- Job: keeps wheels at their places along 5 mm hexagon shafts in a school robot set.
- It fills exactly 15 mm, the width of a standard gear or wheel hub, so that it can take the place of one.
- Neighbours at its ends: wheel hubs at least 8.8 mm across, spacers 10 mm across, or a clamped steel collar 12.5 mm across. All turn with the shaft.
- Axial load is only what a pupil's fingers leave when the collars are pushed up; it carries no torque.
- Pupils slide it on from either end.
- 9,000 a year, for indoor use.

With next to no load, this part is about length, easy threading and price. It is moulded in acetal, which holds its length in damp air better than nylon.

The bore is a hexagon of 5.1 mm across flats, so the spacer turns with the shaft and its ends don't rub on the hubs. Both mouths have a lead-in, so either end can go first.

The outside is 10 mm in the middle, where the mould parts, and narrows by 1 degree each way to about 9.7 mm. Each half of the tool then releases, and the spacer has no wrong way round. Outside the lead-in, the end still bears on an 8.8 mm hub with a ring 1.3 mm wide.

The part in CadQuery (millimetres):

```python
"""Long spacer."""

from math import cos, radians, sin, sqrt, tan
import cadquery as cq

DRAFT = 1
HEX_BORE = 5.1
SPACER_D = 10
LONG = 15


def hexagon(across_flats, turn=0):
    corner_r = across_flats / sqrt(3)
    return [
        (corner_r * cos(radians(turn + 60 * i)), corner_r * sin(radians(turn + 60 * i)))
        for i in range(6)
    ]


def bore_mouth(across_flats):
    return across_flats / sqrt(3) + 0.15


def hex_bore(across_flats, length):
    """The seat for 5 mm hexagon bar, a corner up."""
    return (
        cq.Workplane("XY")
        .polyline(hexagon(across_flats, 30))
        .close()
        .extrude(length / 2, both=True)
    )


length = LONG
half = length / 2
end_r = SPACER_D / 2 - half * tan(radians(DRAFT))
mouth, throat = bore_mouth(HEX_BORE), HEX_BORE / 2 - 0.1
lead_in = mouth - throat

# A half section (r, z), with the lead-ins at both ends, revolved about z.
ring = (
    cq.Workplane("XZ")
    .polyline([
        (0, -half + lead_in),
        (throat, -half + lead_in),
        (mouth, -half),
        (end_r, -half),
        (SPACER_D / 2, 0),
        (end_r, half),
        (mouth, half),
        (throat, half - lead_in),
        (0, half - lead_in),
    ])
    .close()
    .revolve(360, (0, 0, 0), (0, 1, 0))
    .cut(hex_bore(HEX_BORE, length))
)

result = ring
```
